- Centre of a lift-off vial tray: a hand lifts the tray by it, and it takes the drive from a spindle.
- Datum: the axis, z up from the tray plate's top face.
- Spindle: 44 across, top at z 16. A 3 mm dowel stands 3 above it, 19 from the axis at 45°.
- Tray plate: M3 screws come up through it on radius 29 at 0°, 120° and 240°, 6 above the face. Its centre hole is 50.6 across.
- Vial racks begin at radius 33 and end at z 22. A swinging tower passes at z 55; its needle guide hangs down to z 38 but stays at least 26 from the axis.
- Loaded tray: 0.9 kg. Drive torque: 1.3 N m at peak.
- Solvent drips and gloved hands.
- Annual need: 500.

It slides on and off a metal spindle every day and meets solvents, so I choose acetal: slippery, tough and easy to turn. One bar gives socket and knob together.

The socket is 44.2 mm across, 0.2 over the spindle, and its floor rests on the spindle's top at z 16. A 3.1 mm hole in that floor takes the dowel, so the tray fits in one position. The drive loads it with 1.3 / 0.019 = 68 N over 3 x 3 mm, about 8 MPa, which acetal carries well.

The outside is 64 mm, 1 mm clear of the racks, and level with their tops. Three M3 threads, 8 mm deep, hold the tray plate.

Above stands a 30 mm knob over a 24 mm neck, 6 mm high, so fingertips get under it. It ends at z 39, 16 mm below the tower, and its 15 mm radius stays 11 mm inside the needle guide's path.

The part in build123d (millimetres):

```python
"""Tray hub. The lift-off tray's centre with its knob; origin at its underside."""

import math
from build123d import *

PITCH = {2: 0.4, 2.5: 0.45, 3: 0.5, 4: 0.7, 5: 0.8, 6: 1}
HUB_D = 44
HUB_BOLT = 19
HUB_PIN = (HUB_BOLT / math.sqrt(2),) * 2  # the dowel that clocks the tray
HUB_TOP = {"carousel": 57, "tower": 96}
CARRIER_Z = (39, 41)
CARRIER_BOLT = 29
TRAY_TOP = 63
TRAY_HUB_D, KNOB_D, KNOB_TOP, KNOB_NECK = 64, 30, 80, (24, 6)
Z = Vector(0, 0, 1)
STANDING = (Align.CENTER, Align.CENTER, Align.MIN)
CUT = Mode.SUBTRACT


def polar(r, angle, about=(0, 0)):
    return about[0] + r * math.cos(math.radians(angle)), about[1] + r * math.sin(math.radians(angle))


def level(points, z):
    return [(x, y, z) for x, y in points]


def facing(points, way):
    """A place at each point, its z along way."""
    return [Location(Plane(p, z_dir=way)) for p in points]


def pins(points, way, d, length, mode=Mode.ADD):
    with Locations(*facing(points, way)):
        Cylinder(d / 2, length, align=STANDING, mode=mode)


def holes(points, way, d, depth):
    pins(points, way, d, depth, CUT)


def pointed(points, way, d, depth):
    """Blind holes that end in the drill's point."""
    holes(points, way, d, depth)
    with Locations(*facing([Vector(p) + way * depth for p in points], way)):
        Cone(d / 2, 0, 0.3 * d, align=STANDING, mode=CUT)


def tapped(points, way, d, depth, pitch=None):
    """Blind threads, drilled three pitches deeper."""
    pitch = pitch or PITCH[d]
    holes(points, way, d, depth)
    pointed(points, way, round(d - pitch, 2), depth + 3 * pitch)


def outline(points):
    """A polygon; a third number rounds that corner."""
    with BuildSketch(mode=Mode.PRIVATE) as sketch:
        with BuildLine():
            ends = []
            for before, corner, after in zip([points[-1], *points], points, [*points[1:], points[0]]):
                at = Vector(*corner[:2])
                if len(corner) < 3 or not corner[2]:
                    ends.append((at, at))
                    continue
                back, ahead = ((Vector(*p[:2]) - at).normalized() for p in (before, after))
                half = math.radians(back.get_angle(ahead)) / 2
                ends.append(tuple(at + way * (corner[2] / math.tan(half)) for way in (back, ahead)))
                ThreePointArc(ends[-1][0], at + (back + ahead).normalized() * (corner[2] / math.sin(half) - corner[2]), ends[-1][1])
            for (_, start), (end, _) in zip(ends, [*ends[1:], ends[0]]):
                if (end - start).length > 1e-6:
                    Line(start, end)
        make_face()
    return sketch.sketch


def turned(profile, mode=Mode.ADD):
    """Revolves points (diameter, z) about z."""
    revolve(Plane.XZ * outline([(p[0] / 2, *p[1:]) for p in profile]), Axis.Z, mode=mode)


def carrier_screws():
    return [polar(CARRIER_BOLT, a) for a in (0, 120, 240)]


top, seat, knob = (z - CARRIER_Z[1] for z in (TRAY_TOP, HUB_TOP["carousel"], KNOB_TOP))
with BuildPart() as part:
    turned([(HUB_D + 1.2, 0), (TRAY_HUB_D, 0), (TRAY_HUB_D, top - 0.5), (TRAY_HUB_D - 1, top), (KNOB_NECK[0], top), (KNOB_NECK[0], top + KNOB_NECK[1]), (KNOB_D, top + KNOB_NECK[1]), (KNOB_D, knob, 2), (0, knob),
            (0, seat), (HUB_D + 0.2, seat), (HUB_D + 0.2, 0.5)])
    pointed([(*HUB_PIN, seat)], Z, 3.1, 3.5)
    tapped(level(carrier_screws(), 0), Z, 3, 8)

result = part.part
```
